We need 40,000 arms a year for a quadcopter that pupils build: each is screwed to a hub at one end and carries a motor 60 mm further out, with a hole at every 10 mm between for other pieces. Plugs enter any hole from either face; they have a 7.8 mm spigot, 3.9 mm long with ribs 0.2 mm proud, and prongs within a 6 mm circle whose barbs catch on a ledge with its far side 5.5 mm from the face they enter by. At the hub the arm lies between flanks 10.2 mm apart, a 6.05 mm stem passes through the first hole's ledge, a 7.7 mm sleeve presses on that ledge with about 40 N, and a hard landing puts 5 N up or down at the motor; the tooling has no side cores.

Plugs from both faces ask for a hole that is alike from above and below. Each of the seven is an 8 mm bore, 4.3 mm deep from either face, with a 6.2 mm waist 1.2 mm long between. That makes the beam 9.8 mm high. Pins from both mould halves meet at the waists, so no slide is needed.

The flanks hold the width to 10 mm, which leaves 1 mm of wall beside each bore. The worst section is across the second hole under an upward knock: 5 N x 50 mm = 250 N mm on two walls of 1 x 9.8 mm gives about 8 MPa. ABS yields at some 40 MPa and keeps its size well enough for the ribbed plugs.

Three-cornered pockets between the holes, sunk from both faces, keep most walls near 1 mm, so that they cool evenly. Only between neighbouring bores is the wall 10 - 8 = 2 mm; it cools last and may leave a faint sink mark on the faces there, which lifts no plug off its seat. Rims are broken by 0.2 mm to lead the plugs in.

The part in CadQuery (millimetres):

```python
"""Beam."""

import math
import cadquery as cq

PITCH = 10  # the kit's construction grid
DRAFT = 0.5
BEAM_HOLES = 7
BEAM_W = 10
BEAM_H = 9.8
BORE_D = 8  # leaves a wall that ABS fills
WAIST_D = 6.2  # the land that pegs catch on
WAIST_H = 1.2
BORE_DEPTH = (BEAM_H - WAIST_H) / 2
BEAM_WALL = 1
POCKET_R = 0.4
ROOT_R = 0.25  # inside corners
RIM_BREAK = 0.2


def lean(height, angle=DRAFT):
    """How far a drafted face leans over that height."""
    return height * math.tan(math.radians(angle))


HOLE_PLACES = [(k * PITCH, 0) for k in range(BEAM_HOLES)]


def make_beam():
    length = (BEAM_HOLES - 1) * PITCH
    bore, waist, floor = BORE_D / 2, WAIST_D / 2, BORE_D / 2 - lean(BORE_DEPTH)

    lower = [(0, 0), (bore + RIM_BREAK, 0), (bore, RIM_BREAK), (floor, BORE_DEPTH), (waist, BORE_DEPTH)]
    upper = [(r, BEAM_H - z) for r, z in reversed(lower)]
    profile = (
        cq.Sketch()
        .polygon([*lower, *upper, lower[0]])
        .vertices(">>X[2]")  # the corners at the bore floors
        .fillet(ROOT_R)
    )
    hole = cq.Workplane("XZ").placeSketch(profile).revolve(360, (0, 0, 0), (0, 1, 0))

    # Centres of the pocket's corner rounds, between the first two holes
    reach = bore + BEAM_WALL + POCKET_R
    top = (BEAM_W - lean(BEAM_H)) / 2 - BEAM_WALL - POCKET_R
    bottom = math.sqrt(reach**2 - (PITCH / 2) ** 2)
    middle = (top + bottom) / 2
    top_x = math.sqrt(reach**2 - top**2)
    middle_x = math.sqrt(reach**2 - middle**2)
    pins = (
        cq.Workplane("XY")
        .moveTo(top_x, top)
        .threePointArc((middle_x, middle), (PITCH / 2, bottom))
        .threePointArc((PITCH - middle_x, middle), (PITCH - top_x, top))
        .close()
        .offset2D(POCKET_R)
        .extrude(BORE_DEPTH, taper=DRAFT)
        .faces(">Z")
        .edges()
        .fillet(ROOT_R)
    )
    pins = pins.mirror("XZ", union=True)
    # The beam is alike on both faces
    pins = pins.mirror("XY", (0, 0, BEAM_H / 2), union=True)

    width = BEAM_W + lean(BEAM_H)
    beam = (
        cq.Workplane("XY")
        .center(length / 2, 0)
        .slot2D(length + width, width)
        .extrude(BEAM_H, taper=DRAFT)
    )
    for x, y in HOLE_PLACES:
        beam = beam.cut(hole.translate((x, y, 0)))
    for x, y in HOLE_PLACES[:-1]:
        beam = beam.cut(pins.translate((x, y, 0)))
    return beam


result = make_beam()
```
